Inside a motor breaker, a small latch swings on a fixed 3 mm pin between two steel cheeks that stand 28 mm apart. The latch is 12 mm wide and must stay in the middle, with about 0.2 mm of play on each side. Fill the space left and right of it; the same part should do for both, which makes 40,000 a year.

The latch holds the breaker closed by a roller between its two sides, which are 10 mm apart. The roller rests on a lever 3 mm thick that runs in between those sides. No real side load arises, only vibration and the shock of switching.

Keep clear of the trip shaft. It runs parallel to the pin, 10.3 mm away between axes, and has collars of 11 mm diameter right beside the space to be filled.

Without something beside it the latch could slide (10 − 3) / 2 = 3.5 mm along its pin. One of its sides would then rub on the lever and could hold the latch back.

A plain tube on the pin prevents that. Its length is (28 − 12) / 2 − 0.2 = 7.8 mm. A bore of 3.4 mm slips over the 3 mm pin, and the 0.8 mm wall gives a ring-shaped face for the latch to rub on. The outside is 5 mm, which leaves 10.3 − 5.5 − 2.5 = 2.3 mm to the trip shaft's collars.

With no load to carry, mild steel S235 will do. The tube is bought to diameter and only sawn to length, then tumbled to take the burrs off its ends and zinc plated. Both ends are alike, so it cannot be fitted the wrong way round.

CAD program (CadQuery, mm):

```python
"""Latch spacer."""

import cadquery as cq

THICK = 2
PLAY = 0.2
MECHANISM_W = 32
SPACER_WALL = 0.8
LATCH_W = 12
LATCH_SPACER_D, LATCH_SPACER_L = 5, (MECHANISM_W - LATCH_W) / 2 - THICK - PLAY

spacer = (
    cq.Workplane("XY")
    .circle(LATCH_SPACER_D / 2)
    .circle(LATCH_SPACER_D / 2 - SPACER_WALL)
    .extrude(LATCH_SPACER_L)
)

result = spacer
```
